A battery plug's holder is clamped to an 18 mm aluminium leg on a spray drone. You have the inner half of that clamp.

Datum: the leg's axis at the holder's middle, z along the leg, y fore and aft. The outer half covers half of the tube, stops 0.5 mm short of the tube's middle plane and has M3 clearance holes at y = ±15, z = ±23.5. M3 x 14 screws come through from its side; their heads sit 4 mm beyond the middle plane.

Pulling the battery's plug means up to 100 N fore and aft, 18 mm out from the leg's axis, and the holder mustn't twist on the tube. Another fitting begins at z = 33. It's out in the spray. One per craft, 3,000 a year.

The pull tries to turn the holder with 100 N × 18 mm = 1.8 N m. With a friction of 0.2 on both sides of a 9 mm radius, that takes 1.8 / (2 × 0.2 × 0.009) = 500 N of clamping, or 125 N from each of four M3 screws. That is little, so a thin nylon half is enough.

It is a half shell with an 18 mm bore and a 2.5 mm wall, 57 mm long to spread the grip. An ear at each end carries two 3.4 mm holes. The ears are 3.5 mm thick and end 4 mm from the middle plane, so a 14 mm screw passes both halves with 6 mm left for a lock nut.

Like its partner it stops 0.5 mm short of the middle. The 1 mm gap makes sure that the screws squeeze the tube and not the two faces. PA6-GF30, moulded with a straight pull; nothing needs a side core.

The model, in CadQuery:

```python
"""Holder clamp."""

import cadquery as cq

DRAFT = 1.0  # walls and bosses of mouldings
M3_CLEAR = 3.4
SIDES = (1, -1)
CORNERS = [(1, 1), (-1, 1), (-1, -1), (1, -1)]
LEG_D = 18
FITTING_D = 23
HOLDER_LENGTH = 57
HOLDER_FLANGE = 4
HOLDER_EAR = 23.5
HOLDER_SCREWS = [(s * 15, t * HOLDER_EAR) for s, t in CORNERS]

ALONG_X = "YZ"  # sketches in y and z, extruded along +x


def holder_half():
    """Half of the clamp round a leg, on the +x side, with a screw ear at each corner."""
    half = HOLDER_LENGTH / 2
    keep = cq.Workplane(ALONG_X, origin=(0.5, 0, 0)).rect(2 * FITTING_D, 2 * HOLDER_LENGTH).extrude(FITTING_D)
    ears = (
        cq.Workplane(ALONG_X, origin=(0.5, 0, 0))
        .pushPoints([(0, t * HOLDER_EAR) for t in SIDES])
        .rect(38, 10)
        .extrude(HOLDER_FLANGE - 0.5, taper=DRAFT)
    )
    leg = cq.Workplane("XY").circle(LEG_D / 2).extrude(half + 1, both=True)
    screws = cq.Workplane(ALONG_X).pushPoints(HOLDER_SCREWS).circle(M3_CLEAR / 2).extrude(9)
    return (
        cq.Workplane("XY")
        .circle(FITTING_D / 2)
        .extrude(half, both=True)
        .intersect(keep)
        .union(ears)
        .cut(leg)
        .cut(screws)
    )


result = holder_half()
```
